Fingers and dust must be kept from a toothed belt drive at the end of a linear axis that is rented out and handled roughly; 600 covers a year. The drive sits on an upright plate 116.4 wide, 182 high and 10 thick. From the plate's belt side, pulleys and shafts stand out 20.2 mm, and a machine upright follows at 90 mm. The plate's two long edges have M4 threads at mid-thickness, 50 above and 50 below its middle. Beside each long edge, 14 and 23 mm below the plate's top, two M3 screw heads stand out 3 mm on the belt side. The cover comes off whenever the belt is changed. The axis behind the plate is 120 wide.

Rough handling and 600 a year suit a folded steel tray: 1.5 mm DC01, laser cut as a cross, ends folded first, then powder coated.

It is 120 wide, flush with the axis, so its inside is 117 and slips over the plate with 0.3 mm each side. The long sides are 40 deep and reach right over the plate's edges, where four screws hold them. The short ends are 29.6 deep and stop 0.4 before the plate's face, since the plate is as high as the cover.

That puts the front 28.5 mm from the plate inside, 8.3 clear of the pulleys, and 30 outside. The 60 mm left before the upright are enough to draw the 40 mm sides off the plate. Screws from the sides leave the front plain, and four of them are all that a belt change asks for here. The corners need no welding to keep fingers out: they are open by 0.6 mm, and by 1.1 mm at the bend reliefs next to the front. But dust would get in there, through the 0.4 mm slots at the short ends and through the 0.3 mm slots along the plate's long edges. So each corner gets a bead of sealant inside, laid after coating, and a 5 x 2 felt tape runs all round the inside. It stands 0.9 mm past the short ends' edges and stops 9.5 mm before the long sides' edges, and so presses on the plate's face by 0.5 mm all round. The M4 screws have 0.25 mm of play to each side in their 4.5 mm holes, so the felt still presses by 0.25 mm if the cover sits that much further out. Over the M3 screw heads it is nicked 3 mm deep.

CAD program (build123d, mm):

```python
"""Belt cover. A folded tray that lies on its front: x is its height and z its depth. The sides reach over the motor plate."""

from build123d import *

BED = 113  # the axis's underside, above the belt cover's lowest edge
BODY_W = 120
SIDE = BODY_W / 2
HOUSING_L = 40
HOUSING_H = 182
PLATE_T = 10
HOUSING_Z = HOUSING_H / 2 - BED
SHEET_T, SHEET_R, SHEET_GAP, SHEET_RELIEF = 1.5, 0.8, 0.4, 1
HOUSING_SCREW_Z = (HOUSING_Z - 50, HOUSING_Z + 50)
CLEAR = {3: 3.4, 4: 4.5, 5: 5.5, 6: 6.6}
DOWN = (Align.CENTER, Align.CENTER, Align.MAX)


def facing_y(y, way):
    """A face at y that looks along way; its own x and y are along the cover's height and depth."""
    return Plane((0, y, 0), x_dir=(-way, 0, 0), z_dir=(0, way, 0))


def holes(face, places, d, depth):
    with Locations(face), Locations(*places):
        Cylinder(d / 2, depth, align=DOWN, mode=Mode.SUBTRACT)


def bent_section(plane, middle, t, r):
    """The section of a sheet of thickness t, bent with inside radius r along its middle line."""
    with BuildSketch(plane) as section:
        with BuildLine(mode=Mode.PRIVATE) as line:
            FilletPolyline(*middle, radius=r + t / 2)
        with BuildLine():
            for edge in line.edges():
                for side in (-t / 2, t / 2):
                    a, b, c = (edge @ u + (edge % u).cross(Vector(0, 0, side)) for u in (0, 0.5, 1))
                    Line(a, c) if edge.geom_type == GeomType.LINE else ThreePointArc(a, b, c)
            for end, before in ((middle[0], middle[1]), (middle[-1], middle[-2])):
                across = (Vector(end) - Vector(before)).normalized().cross(Vector(0, 0, t / 2))
                Line(Vector(end) - across, Vector(end) + across)
        make_face()
    return section.sketch


def tray(length, width, end_deep, side_deep, t):
    """A folded sheet tray that lies open side up."""
    mid, bend = t / 2, t + SHEET_R
    with BuildPart() as folded:
        for plane, across, along, deep in ((Plane.YZ, width, length, side_deep), (Plane.XZ, length, width, end_deep)):
            wall = across / 2 - mid
            section = bent_section(plane, [(-wall, deep), (-wall, mid), (wall, mid), (wall, deep)], t, SHEET_R)
            extrude(section, along / 2 - bend, both=True)
            with BuildSketch(plane), Locations((-wall, deep), (wall, deep)):  # corner seams and reliefs
                Rectangle(t, deep - bend - SHEET_RELIEF, align=(Align.CENTER, Align.MAX))
            extrude(amount=along / 2 - t - SHEET_GAP, both=True)
    return folded.part


# Fitted after coating: a bead of sealant inside each corner, and a 5 x 2 felt tape all round that presses on the plate's face
with BuildPart() as cover:
    add(tray(HOUSING_H, BODY_W, HOUSING_L - PLATE_T - SHEET_GAP, HOUSING_L, SHEET_T))
    places = [(z - HOUSING_Z, HOUSING_L - PLATE_T / 2) for z in HOUSING_SCREW_Z]
    holes(facing_y(-SIDE, -1), places, CLEAR[4], BODY_W)

result = cover.part
```
